Between a thin steel rotor shaft and a plastic propeller we need an adapter. Users change propellers often, so it must survive that, and it has to drive without slipping.

Heights are from the top face of the shaft's collar, on the rotor axis. Above the collar the shaft is 1.6 mm across, knurled, and ends at 6.7 mm. The propeller's socket is round, 3.7 mm across at its end and 3.9 mm near its mouth. It ends in a flat seat at 12.2 mm. Over its last 2.7 mm it has a driving flat, 1.48 mm from the axis. One 1.2 x 5 mm self-tapping screw comes down through the seat, which is 1.1 mm thick.

The drive gives up to 7 mN m, and the propeller pulls upward with 0.53 N. The adapter is fitted before the shaft goes into its bearings. Quantity: 400,000 a year.

The adapter takes torque from a knurl, passes it to a flat and holds a screw that is driven again and again. PA6 is tough enough for both the press fit and the thread, and I mould it.

It is a tube, 3.6 mm across at the top and 3.8 mm at its foot, so the propeller slides on easily and is steadied near the collar. The lower bore is 1.56 mm, a press of 0.04 mm on the knurled shaft, and the sleeve goes down until it meets the collar.

A flat 1.4 mm from the axis covers the top 3 mm. At 7 mN m its edge sees 7 / 1.1 = 6 N. Because the flat drives, the screw only holds the propeller down.

The screw's pilot, 0.95 mm, runs down to the shaft's bore at 7.2 mm. The screw gets 3.9 mm of thread and ends 1.6 mm above the shaft. Two core pins that meet there form the whole hole.

The model, in build123d:

```python
"""Rotor sleeve."""

import functools
import math
from build123d import *

DRAFT = 0.7
SMALL_PILOT = 0.95
TOWER_Z = (50.5, 64.3)
SHAFT_WIRE = 1.6
SHAFT_Z = (41.9, 71.5)
COLLAR_H = 0.5
PRESS = 0.04
SLEEVE_D, SLEEVE_FLAT, SLEEVE_FLAT_Z, SLEEVE_Z, SLEEVE_FLOOR_Z = 3.6, 1.4, 74, TOWER_Z[1] + COLLAR_H, SHAFT_Z[1] + 0.5
HUB_SEAT_Z = (77, 78.1)


def slope(degrees):
    return math.tan(math.radians(degrees))


def rect(x0, x1, y0, y1):
    return [(x0, y0), (x1, y0), (x1, y1), (x0, y1)]


def inset(points, by):
    """The polygon with each side moved inward."""
    corners = [Vector(*p) for p in points]
    turn = math.copysign(1, sum(a.cross(b).Z for a, b in zip(corners, corners[1:] + corners[:1])))
    normals = [Vector(0, 0, turn).cross(b - a).normalized() for a, b in zip(corners, corners[1:] + corners[:1])]
    moved = [p + (m + n) * (by / (1 + m.dot(n))) for p, m, n in zip(corners, normals[-1:] + normals, normals)]
    return [(p.X, p.Y) for p in moved]


def level(points, z):
    return Wire.make_polygon([(x, y, z) for x, y in points])


def ruled(*wires):
    return Solid.make_loft(list(wires), ruled=True)


def rib(points, root, tip, draft=DRAFT):
    """A prism along z that has this outline at its tip and grows toward its root."""
    if not draft:
        return Solid.extrude(Face(level(points, root)), (0, 0, tip - root))
    return ruled(level(inset(points, -abs(tip - root) * slope(draft)), root), level(points, tip))


def turned(profile, x=0, y=0):
    """A solid of revolution about an upright axis, from (r, z) corners."""
    return Pos(x, y) * Solid.revolve(Face(Wire.make_polygon([(r, 0, z) for r, z in profile])), 360, Axis.Z)


def bore(d, mouth, end, x=0, y=0, lead=0.2):
    """A straight hole with a lead-in at its mouth."""
    way = math.copysign(1, end - mouth)
    return turned([(0, mouth), (d / 2 + lead, mouth), (d / 2, mouth + way * lead), (d / 2, end), (0, end)], x, y)


class Rib(BasePartObject):
    def __init__(self, points, root, tip, draft=DRAFT, mode=Mode.ADD):
        super().__init__(Part([rib(points, root, tip, draft)]), mode=mode)


class Bore(BasePartObject):
    def __init__(self, d, mouth, end, lead=0.2, mode=Mode.SUBTRACT):
        super().__init__(Part([bore(d, mouth, end, lead=lead)]), mode=mode)


class Turned(BasePartObject):
    def __init__(self, profile, mode=Mode.ADD):
        super().__init__(Part([turned(profile)]), mode=mode)


@functools.cache
def make_rotor_sleeve():
    """Pressed down to the shaft's collar before the spindle goes into its bearings. The collar's top face, from which the brief measures, lies at z = 64.8 here."""
    r = SLEEVE_D / 2
    with BuildPart() as sleeve:
        Turned([(0, SLEEVE_Z), (r + 0.1, SLEEVE_Z), (r, HUB_SEAT_Z[0] - 0.3), (r - 0.3, HUB_SEAT_Z[0]), (0, HUB_SEAT_Z[0])])
        Rib(rect(SLEEVE_FLAT, 4, -3, 3), HUB_SEAT_Z[0], SLEEVE_FLAT_Z, mode=Mode.SUBTRACT)
        Bore(SHAFT_WIRE - PRESS, SLEEVE_Z, SLEEVE_FLOOR_Z, 0.1)
        Bore(SMALL_PILOT, HUB_SEAT_Z[0], SLEEVE_FLOOR_Z, 0.15)
    return sleeve.part


result = make_rotor_sleeve()
```
